Under a track-guided vehicle, this piece carries the power pickups and turns to follow the track. Datum: swivel axis; its mounting face is 50 mm above the floor.

- Swivel pin, 30 mm, with a flange below: three M5 on a 48 mm circle.
- Two pickups below, 160 x 240 x 40, 5.5 kg, centred 180 ahead and behind; M5 at ±60 across, ±90 along. Plugs enter from above, 80 from the axis.
- Antenna below, M5 at ±60 across.
- Two sprung roller arms, pivoting on M8 screws 210 behind and 25 above the floor, just outside ±99. Spring seats, M6: ±108.6 across, 143 behind. The arms' horns, 50 either side of the pivot, need stops above.
- Swing ends at 45 degrees on 40 mm buffers, 226 either side.
- Three M5 cable saddles, facing ahead: 36 right and centre, 105 ahead; 36 right, 20 behind.
- 25 kHz stray field; 40 a year.

Everything hangs from one level, so a flat plate with two folded ears does the work of a frame. I choose 5 mm aluminium 5052: it folds well, and unlike steel it is not magnetised by the stray field. A pickup of 54 N, 150 mm beyond the pin's flange, bends the 160 mm wide plate by about 0.5 mm, little against a 10 mm air gap.

The ears fold down at ±99 mm, leaving 14 mm beside the pickups for the pivots' nuts. Wings reach out to ±140 mm before and behind each ear. They seat the springs, stop the arms' horns and meet the buffers: at 45 degrees a buffer's centre lies 226 x cos 45° = 160 mm out, and its edge at 140.

The M5 screws are countersunk, so the top stays flat. Each plug has a 20 mm hole.

The model, in OpenSCAD:

```openscad
// Pickup carrier. Its ears carry the idler arms; its wings seat their springs, stop their horns and meet the swing buffers.

$fn = 96;
eps = 0.01;

SIDES = [1, -1];  // left, right, facing ahead; +Y points behind
CLEAR_5 = 5.5;  // ISO 273 clearance hole

function polar(radius, angle) = [radius * cos(angle), radius * sin(angle)];
function corners(u, v) = [for (x = [u, -u], y = [v, -v]) [x, y]];

AIR_GAP = 10;
PICKUP_W = 160;
PICKUP_L = 240;
PICKUP_H = 40;
PICKUP_AT = 180;
CARRIER_T = 5;
CARRIER_Z = AIR_GAP + PICKUP_H;
PICKUP_HOLES = corners(60, 90);
ANTENNA_HOLES = [[60, 0], [-60, 0]];
PICKUP_LEAD = 80;
SWAG_XS = [-36, 0];
SWAG_Y = -105;
SWAG_CLIPS = [for (x = SWAG_XS) [x, SWAG_Y]];
CARRIER_CLIPS = concat(SWAG_CLIPS, [[SWAG_XS[0], 20]]);
IDLER_D = 50;
IDLER_PIVOT = 210;
EAR_W = 50;
EAR_X = PICKUP_W / 2 + 14 + CARRIER_T;
IDLER_SHOULDER = 16;
IDLER_PLAY = 0.3;
IDLER_WASHER = [8.4, 16, 1.6];
IDLER_T = IDLER_SHOULDER - IDLER_PLAY;
IDLER_ARM_X = EAR_X + IDLER_WASHER[2] + IDLER_PLAY / 2;
SPIGOT_AT = -67;
WING_X = 140;
CARRIER_WINGS = [[130, 178], [242, 270]];
PIN_D = 30;
PIN_CIRCLE = 24;

PIN_SCREWS = [for (turn = [0, 120, 240]) polar(PIN_CIRCLE, turn)];
PICKUP_SCREWS = [for (s = SIDES, p = PICKUP_HOLES) [p[0], s * PICKUP_AT + p[1]]];
SPIGOTS = [for (s = SIDES) [s * (IDLER_ARM_X + IDLER_T / 2), IDLER_PIVOT + SPIGOT_AT]];
SCREWS = concat(PIN_SCREWS, PICKUP_SCREWS, ANTENNA_HOLES);

end = PICKUP_AT + PICKUP_L / 2;
root = EAR_X - CARRIER_T - 8;
radius = 8;

module holes(d, spots) {
    for (p = spots) translate(p) circle(d = d);
}

module panel(u0, u1, v0, v1, r) {
    translate([u0 + r, v0 + r])
        offset(r = r)
            square([u1 - u0 - 2 * r, v1 - v0 - 2 * r]);
}

// Countersinks for ISO 10642 heads, in a face at z that looks up.
module sink(d, z, spots) {
    for (p = spots)
        translate([p[0], p[1], z - 1.12 * d])
            cylinder(h = 1.12 * d + eps, r1 = 0, r2 = 1.12 * d + eps);
}

// A square bend down from the sheet's edge, around the origin; height is outside.
module flange_section(height, t, r) {
    intersection() {
        difference() {
            circle(r + t);
            circle(r);
        }
        square(r + t + 1);
    }
    // leg
    translate([r, r + t - height]) square([t, height - r - t]);
    // lap into the sheet
    translate([-1, r]) square([1, t]);
}

module ear() {
    translate([root, IDLER_PIVOT + EAR_W / 2, -radius])
        rotate([90, 0, 0])
            linear_extrude(EAR_W)
                flange_section(CARRIER_Z + CARRIER_T - AIR_GAP, CARRIER_T, radius);
}

module plate() {
    linear_extrude(CARRIER_T)
        difference() {
            union() {
                panel(-PICKUP_W / 2, PICKUP_W / 2, -end, end, 10);
                translate([-root, IDLER_PIVOT - EAR_W / 2]) square([2 * root, EAR_W]);
                for (v = CARRIER_WINGS) panel(-WING_X, WING_X, v[0], v[1], 6);
            }
            holes(PIN_D + 0.4, [[0, 0]]);
            holes(CLEAR_5, SCREWS);
            holes(20, [for (s = SIDES) [0, s * PICKUP_LEAD]]);
            holes(5, CARRIER_CLIPS);
            holes(6, SPIGOTS);
        }
}

difference() {
    union() {
        plate();
        ear();
        mirror([1, 0, 0]) ear();
    }
    // idler pivots
    translate([-EAR_X - 1, IDLER_PIVOT, IDLER_D / 2 - CARRIER_Z])
        rotate([90, 0, 90])
            cylinder(h = 2 * EAR_X + 2, d = 8.4);
    sink(5, CARRIER_T, SCREWS);
}
```
